The upper torso cover of an outdoor robot is wider than the waist it stands over, which leaves an open ledge all round. Close it from below against rain spray and insects.

Datum: centre of the opening in the waist's flat top, level with that top.
- The waist's top reaches 149 mm to each side, 189 mm forward and 185 mm back. It has an opening of 240 × 310 mm for cables and a frame, which must stay free.
- Screws in 7.1 mm sleeves pass down at (±133, ±140).
- The cover's walls lean inward. Two millimetres above the datum their inner faces are 168.7 mm to each side, 215.9 mm forward and 213.3 mm back. The cover is lowered on last.
- Foam tape, 5 mm wide, must find a seat along the rim.
- A flat radio aerial, 100 × 20 mm, is stuck on in front of the opening and must transmit.
- No other load. -10 to 50 °C. 150 a year.

The aerial rules out metal, which would detune it from so close. Nothing heavy rests here, so a flat ring of 2 mm ASA sheet is enough. It is routed, because at 150 a year a flat outline needs no tool of its own, and painted like other outside surfaces. A laser would melt the edge, and ASA gives off toxic fumes under it.

The rim follows the cover's inner wall with a gap of 0.8 mm. I take that gap at the sheet's upper face, where the leaning wall comes closest. The cover then drops past without scraping, and the foam tape on the rim closes what is left.

The ring is bedded on a 3 mm bead of neutral silicone, laid in a closed loop on the waist's top, just outside the screws at the sides and just outside the opening at the ends. The four screws stand up to 280 mm apart and clamp on their sleeves, so they don't press the two sheets tight, and a dry joint would let spray and small insects through. They are tightened while the silicone is wet, so that it spreads and the ring still settles at the sleeves. For service, ring and waist lift off together.

The ring overhangs the waist by 19 mm at the sides and by 26 to 27 mm at the ends. The inner opening repeats the waist's, 240 × 310 mm. In front of it about 60 mm of sheet remains for aerial and tape. Four 7.5 mm holes let the sleeves through, so the screws clamp on steel and don't squeeze the plastic.

CAD program (CadQuery, mm):

```python
"""Torso floor."""

import math
import cadquery as cq

WALL = 2.5  # formed covers, mean wall after drawing
SHEET = 2  # this floor's thickness
CORNERS = [(1, -1), (-1, -1), (1, 1), (-1, 1)]  # front left, front right, rear left, rear right
WAIST = [(590, 152, -192, 188, 14), (640, 149, -189, 185, 14)]
PYRAMID = [(636, 173, -221, 219, 12), (828, 118, -143, 126, 12)]
WAIST_OPENING = (240, 310, 20)
POST_AT = (133, 140)
SKIRT_HOLE = 7.5
LAP_GAP = 0.8


def four(x, y):
    return [(sx * x, sy * y) for sx, sy in CORNERS]


def inset_rows(rows, inset, past):
    """The rows of a cover with every wall moved in by inset, and its rim carried on by past."""
    way = math.copysign(1, rows[-1][0] - rows[0][0])
    leans = [[(abs(q) - abs(p)) / abs(b[0] - a[0]) for p, q in zip(a[1:4], b[1:4])] for a, b in zip(rows, rows[1:])]
    moved = []
    for k, (z, *sides, radius) in enumerate(rows):
        under = leans[max(k - 1, 0)]
        if k in (0, len(leans)):
            step = -inset if k else -past
        else:
            step = inset * (math.hypot(1, leans[k][0]) - math.hypot(1, under[0])) / (leans[k][0] - under[0])
        half, front, rear = (abs(side) + lean * step - inset * math.hypot(1, lean) for side, lean in zip(sides, under))
        if k == 0:
            radius += past * (radius - rows[1][4]) / abs(rows[1][0] - z)
        moved.append((z + way * step, half, -front, rear, max(radius - inset, 0)))
    return moved


def row_at(rows, z, inset):
    """The inside of a cover's lowest wall at one height."""
    low, high = inset_rows(rows, inset, 0)[:2]
    return [a + (b - a) * (z - low[0]) / (high[0] - low[0]) for a, b in zip(low[1:], high[1:])]


half, front, rear, radius = row_at(PYRAMID, WAIST[1][0] + SHEET, WALL + LAP_GAP)
width, depth, corner = WAIST_OPENING

opening = cq.Workplane("XY").rect(width, depth).extrude(SHEET).edges("|Z").fillet(corner)

# shuts the pyramid's overhang; bedded on the waist in neutral silicone
floor = (
    cq.Workplane("XY")
    .center(0, (front + rear) / 2)
    .rect(2 * half, rear - front)
    .extrude(SHEET)
    .edges("|Z")
    .fillet(radius)
    .cut(opening)
    .faces(">Z")
    .workplane(origin=(0, 0, 0))
    .pushPoints(four(*POST_AT))
    .hole(SKIRT_HOLE)
)

result = floor
```
